- Job: closes a quadcopter's motor pod from below and keeps the motor up. It goes on by hand, without tools.
- Datum: rotor axis is x = 0, x points outward, ground is z = 0.
- Motor tube: axis x −6.7, bore 11 mm at its foot (z 0). Two side windows, about 3.6 mm wide at the bore, run from z 3 to 9.8. Grooves about 4.3 mm wide split its wall on the inner and outer sides.
- Motor: 5 g, foot at z 7. A foam pad 4 × 4 × 1.5 mm is stuck under it at x −5.1 and needs 0.5 mm of squeeze.
- Gear housing: 13.9 mm opening at z 15, centred on the rotor axis. A lamp's spigot ends at z 21.65 in a slot that widens from 5.2 mm there to 5.5 mm at z 15, where it is open.
- Lamp wires come down the outer groove. Lamp and motor wires pass under the motor to the inner groove and go up it; from z 5 up, a duct on the arm's cover closes that groove from outside.
- Crash shocks; 200,000 a year.

The two openings lie 15 mm apart in height, so the cap is a stepped piece: a 1 mm floor in the motor tube, a 1 mm plate under the gear housing, and an upright web between them that also covers the tube's outer groove. One ABS injection moulding does all of this without slides.

Two catches, 2.8 mm wide, rise from the floor. Slits free them to bend inward, and their barbs then bite 0.3 to 0.5 mm over the window sills. A narrow rib ends at z 6 and squeezes the pad from 1.5 to 1 mm. The pad pushes back down, which keeps the barbs seated without rattle.

A tongue on the upper plate closes the lamp's slot and stops 0.3 mm short of the spigot. A short key fills the foot of the inner groove up to z 4.4 and leaves the wires their way out above it.

CAD program (FreeCAD, mm):

```python
"""Pod cap. The foot that snaps into the tube's windows and closes the gear housing from below. The motor's pad presses its barbs onto the sills."""

import math
import FreeCAD as App
import Part
from FreeCAD import Vector

WALL = 1
DRAFT = 0.6
GAP, PLAY = 0.1, 0.3  # where pieces locate each other, and where one must pass or catch
SLOT = 1
CENTRES = 6.7  # from the rotor axis to the motor tube's axis
DECK_Z = 27.5
HOUSING_Z = 15
TUBE_R = 6.8
HOUSING_R = 8
FOOT_R, BORE_R = 6.45, 5.5  # at the floor
WINDOW_Z = (3, 9.8)
DUCT_Z = 5
SLOT_HALF = 1.9  # half the width of the tube's grooves at their top, where they are narrowest
CATCH_HALF, CATCH_Y, BARB_Y = 1.4, 5, 5.8  # the pod cap's catches
WEB_X = (-1.15, -0.1), (-0.9, 0.15)  # the pod cap's web at its foot and its top
LENS_Z = 24.2
SPIGOT_D = 5.1
MOTOR_L = 20
MOTOR_Z = DECK_Z - 0.5  # the motor's top; its cooling air runs down the tube and leaves by the windows
PAD = (4, 4, 1.5)
PAD_SQUEEZE = 0.5


def slope(angle):
    return math.tan(math.radians(angle))


def post(r, tip, root):
    """A round boss or pin of radius r at its tip, with draft toward its root."""
    height = abs(root - tip)
    return Part.makeCone(r + height * slope(DRAFT), r, height, Vector(0, 0, root), Vector(0, 0, tip - root))


def rectangle(x, y, z):
    """A rectangular wire over the ranges x and y at height z."""
    corners = [(x[0], y[0]), (x[1], y[0]), (x[1], y[1]), (x[0], y[1]), (x[0], y[0])]
    return Part.makePolygon([Vector(px, py, z) for px, py in corners])


def rib(x, y, tip, root):
    """A rib over the ranges x and y at its tip, with draft toward its root."""
    grow = abs(root - tip) * slope(DRAFT)
    foot = rectangle((x[0] - grow, x[1] + grow), (y[0] - grow, y[1] + grow), root)
    return Part.makeLoft([foot, rectangle(x, y, tip)], True, True)


def about(middle, width):
    return middle - width / 2, middle + width / 2


def plate(x, y, length, width, z=0):
    """A plate of one wall's thickness, centred on (x, y), with its underside at z."""
    return Part.makeBox(length, width, WALL, Vector(x - length / 2, y - width / 2, z))


def lens_slot(shrink=0):
    """The slot for the lens's spigot; it is open below, where the pod cap closes it"""
    r, foot, x = SPIGOT_D / 2 + 0.02 - shrink, HOUSING_Z - 1, 5.5
    arc = Part.Arc(Vector(x, -r, LENS_Z), Vector(x, 0, LENS_Z + r), Vector(x, r, LENS_Z))
    sides = Part.makePolygon([
        Vector(x, r, LENS_Z),
        Vector(x, r + 0.2, foot),
        Vector(x, -r - 0.2, foot),
        Vector(x, -r, LENS_Z),
    ])
    return Part.Face(Part.Wire([arc.toShape()] + sides.Edges)).extrude(Vector(4, 0, 0))


motor, floor_top, catch = Vector(-CENTRES, 0, 0), HOUSING_Z + WALL, WINDOW_Z[0]

cap = Part.makeCylinder(HOUSING_R - 1.2, WALL, Vector(0, 0, HOUSING_Z))
cap = cap.cut(Part.makeCylinder(TUBE_R + 0.15, WALL, Vector(-CENTRES, 0, HOUSING_Z)))
cap = cap.fuse(plate(0.3, 0, 1.6, 2 * SLOT_HALF - 0.4, HOUSING_Z))

# The tongue closes the lens's slot
tongue = post(HOUSING_R - 0.19, LENS_Z - SPIGOT_D / 2 - PLAY, HOUSING_Z)
tongue = tongue.cut(post(HOUSING_R - 1.3, floor_top, LENS_Z))
tongue = tongue.common(lens_slot(GAP))

foot = Part.makeCylinder(BORE_R - 0.14, WALL, motor)
# Two slits free each catch, so that it can spring in
for side in (-1, 1):
    for end in (-1, 1):
        foot = foot.cut(plate(-CENTRES + end * (CATCH_HALF + SLOT / 2), side * 3.9, SLOT, 6))
    foot = foot.cut(plate(-CENTRES, side * (CATCH_Y + 0.8), 2 * CATCH_HALF + SLOT, 1.6))
foot = foot.cut(plate(WEB_X[0][0], 0, 2 * SLOT, 8))
foot = foot.fuse(plate(WEB_X[0][0] - 0.5, 0, 2, 2 * SLOT_HALF - 0.8))
foot = foot.fuse(plate(-CENTRES - BORE_R, 0, 1.2, 2 * SLOT_HALF - 0.4))

# The web covers the tube's outer groove and the key the foot of its inner one
web = Part.makeLoft([
    rectangle(WEB_X[0], about(0, 2 * (SLOT_HALF - 0.22)), 0),
    rectangle(WEB_X[1], about(0, 2 * (SLOT_HALF - 0.05)), floor_top),
], True, True)
key = rib((GAP - FOOT_R, GAP - FOOT_R + WALL), about(0, 2 * SLOT_HALF + 0.1), DUCT_Z - 2 * PLAY, 0).translated(motor)
pad_rib = rib((-0.4, 3.2), about(0, WALL + 0.15), MOTOR_Z - MOTOR_L - PAD[2] + PAD_SQUEEZE, WALL / 2).translated(motor)  # it squeezes the pad

catches = []
for side in (-1, 1):
    profile = [
        (CATCH_Y - WALL - 0.1, WALL),
        (CATCH_Y, WALL),
        (CATCH_Y, catch),
        (BARB_Y, catch),
        (BARB_Y, catch + 0.4),
        (CATCH_Y, catch + 2.4),
        (CATCH_Y - WALL, catch + 2.4),
    ]
    points = [Vector(-CENTRES - CATCH_HALF, side * y, z) for y, z in profile]
    face = Part.Face(Part.makePolygon(points + points[:1]))
    catches.append(face.extrude(Vector(2 * CATCH_HALF, 0, 0)))

result = cap.multiFuse([tongue, foot, web, key, pad_rib] + catches).removeSplitter()
Part.show(result)
```
